Please design the floor of a wheeled bearing heater, 400 a year. Datum: top face, under the core's centre; x right, y rearwards.

- Covers reach down to it, flush with its edges: x ±210, y −395 to 180. Their screws go into two steel side angles, 25 × 25 × 4, welded on top with their heels at x = ±208.5.
- Eight M6 earth studs are welded on top: (108, 135), (165, 92), (142, 115), (−150, 112), (−168, −170), (173, −180), (173, −230), (−173, −285).
- Core with coils and yoke, 60 kg, and work, 150 kg, press down at x = ±143. Two channels below, 116 wide at x = ±140, take the weight and reach 21.5 below the datum; hide them.
- Core bolts, M8: x ±115 and ±165, y ±62.
- M4 screws from above: (±68, 123.45), (±68, 159.45), (±140, −288), (±140, −168).
- Cable clips on M4 posts, 7.1 mm in the floor: (−115, 125), (−177, 92), (−177, −185), (−145, −92.5), (−20, −92.5), (105, −92.5), (163.5, −135), (163.5, −270).
- Cooling air enters near y = −148, a buzzer sounds near y = −371, both between the channels.
- A magnetic probe, 16 mm across, parks on the rear edge.

The weight comes down almost straight over the channels, so this floor is mainly squeezed and need not span. I fold an inverted pan from 2.5 mm DC01: laser and brake suit 400 a year, and plain steel holds the probe's magnet, which stainless would not.

The skirt is 22 mm deep, which hides the channels by 0.5 mm. The outer bend radius is 4 mm, so 18 mm of flat skirt remains for the 16 mm probe. The end skirts are folded first and the sides between them; the corners have 0.2 mm gaps and are welded shut. Channels, side angles and earth studs are welded on before the pan is powder coated, and the studs are masked, because the coat would insulate them.

Core bolts get 9 mm holes. The M4 points are 5.4 mm holes for self-clinching nuts, because nobody can hold a loose nut under a finished base. The clip posts clinch into 7.1 mm holes. Air enters through 28 slots of 30 × 4 mm, about 3,260 mm² in all, narrow enough to keep fingers out; six more let the buzzer be heard.

The part in CadQuery (millimetres):

```python
"""Base pan. An inverted pan, its corners welded. Origin: on its top, under the middle of the core."""

import cadquery as cq

SIDES = (-1, 1)
CLEAR = {3: 3.4, 4: 4.5, 5: 5.5, 6: 6.6, 8: 9, 10: 11}
CLINCH_HOLE = 5.4
CASTOR_X = 140
WIDTH, FRONT_Y, SKIRT_H = 420, -395, 22
REAR_Y = 180
MIDDLE_Y, DEPTH = (FRONT_Y + REAR_Y) / 2, REAR_Y - FRONT_Y
PAN_T, BEND_R, CORNER_GAP = 2.5, 1.5, 0.2
CORNER_SLIT = 0.5  # between two bends that meet, filled by the corner's weld
VENT_W, VENT_L, VENT_PITCH, SOUND_SLOTS_Y = 4, 30, 10, -371
SHEET, SEAM = 1.5, 0.3
FOOT_BOLT_Y = 62
FOOT_BOLT_PITCH = 50
FOOT_BOLT_X = [s * CASTOR_X + k * FOOT_BOLT_PITCH / 2 for s in SIDES for k in SIDES]
PANEL_D = 73.5
PANEL_SCREWS = (136, 36)
PANEL_Y = REAR_Y - SHEET - SEAM - PANEL_D / 2
TRAY_Y = -228
TRAY_SCREW_PITCH = 120
SINK_AT = (55, 58)
SINK_BASE = 10
FIN_H = 24
FINS_Y = SINK_AT[1] + SINK_BASE + FIN_H / 2
MAINS_CLIP_SCREW, SIGNAL_CLIP_SCREW = (bore / 2 + 8 for bore in (10, 3))
CLIP_POST_D, CLIP_POST_H = 7.1, 8  # self-clinching standoffs M4, flush under the pan, which lift the clips over the side angle's flange
MAINS_X, SIGNAL_X, CROSSING_Y = -190, 154, -83
MAINS_CLIPS_AT = [((-115, 138), -90), ((MAINS_X, 92), 0), ((MAINS_X, -185), 0)]
SIGNAL_CLIPS_AT = [*[((x, CROSSING_Y), -90) for x in (-145, -20, 105)], *[((SIGNAL_X, y), 0) for y in (-135, -270)]]


def corners(size):
    return [(i * size[0] / 2, j * size[1] / 2) for i in SIDES for j in SIDES]


bend = BEND_R + PAN_T


def folded_box(plane, width, height):
    """The section of a channel that lies with its web on top, with its bends."""
    x = width / 2
    return (
        cq.Workplane(plane, origin=(0, MIDDLE_Y, 0))
        .moveTo(-x, -height)
        .vLineTo(-bend)
        .tangentArcPoint((-x + bend, 0), relative=False)
        .hLineTo(x - bend)
        .tangentArcPoint((x, -bend), relative=False)
        .vLineTo(-height)
        .hLineTo(x - PAN_T)
        .vLineTo(-bend)
        .tangentArcPoint((x - bend, -PAN_T), relative=False)
        .hLineTo(-x + bend)
        .tangentArcPoint((-x + PAN_T, -bend), relative=False)
        .vLineTo(-height)
        .close()
    )


PANEL_FEET = [(x, PANEL_Y + y) for x, y in corners(PANEL_SCREWS)]
TRAY_FEET = [(x, TRAY_Y + y) for x, y in corners((2 * CASTOR_X, TRAY_SCREW_PITCH))]
BASE_CLIPS = [(screw, cq.Location((*at, CLIP_POST_H - PAN_T), (0, 0, turn)))
              for screw, places in ((MAINS_CLIP_SCREW, MAINS_CLIPS_AT), (SIGNAL_CLIP_SCREW, SIGNAL_CLIPS_AT)) for at, turn in places]
CLIP_POSTS = [(place * cq.Location((screw, 0, 0))).toTuple()[0][:2] for screw, place in BASE_CLIPS]

pan = folded_box("YZ", DEPTH, SKIRT_H).extrude(WIDTH / 2, both=True)

# the side skirts are folded between the end skirts
pan = pan.cut(
    cq.Workplane(origin=(0, MIDDLE_Y, 0))
    .rarray(WIDTH - bend, 1, 2, 1)
    .rect(bend, DEPTH - 2 * bend)
    .extrude(-PAN_T)
)
pan = pan.union(folded_box("XZ", WIDTH, SKIRT_H).extrude(DEPTH / 2 - bend - CORNER_SLIT, both=True))

# and run on into the corners
pan = pan.union(
    cq.Workplane(origin=(0, MIDDLE_Y, -SKIRT_H))
    .rarray(WIDTH - PAN_T, 1, 2, 1)
    .rect(PAN_T, DEPTH - 2 * (PAN_T + CORNER_GAP))
    .extrude(SKIRT_H - bend - 2 * CORNER_SLIT)
)

for points, diameter in (
    ([(x, s * FOOT_BOLT_Y) for x in FOOT_BOLT_X for s in SIDES], CLEAR[8]),
    (PANEL_FEET + TRAY_FEET, CLINCH_HOLE),
    (CLIP_POSTS, CLIP_POST_D),
):
    pan = pan.cut(cq.Workplane().pushPoints(points).circle(diameter / 2).extrude(-PAN_T))

# air inlet
pan = pan.cut(
    cq.Workplane(origin=(0, TRAY_Y + FINS_Y, 0))
    .rarray(VENT_PITCH, VENT_L + VENT_PITCH, 14, 2)
    .slot2D(VENT_L, VENT_W, 90)
    .extrude(-PAN_T)
)

# for the buzzer
pan = pan.cut(
    cq.Workplane(origin=(0, SOUND_SLOTS_Y, 0))
    .rarray(VENT_L + VENT_PITCH, VENT_PITCH, 3, 2)
    .slot2D(VENT_L, VENT_W)
    .extrude(-PAN_T)
)

result = pan
```
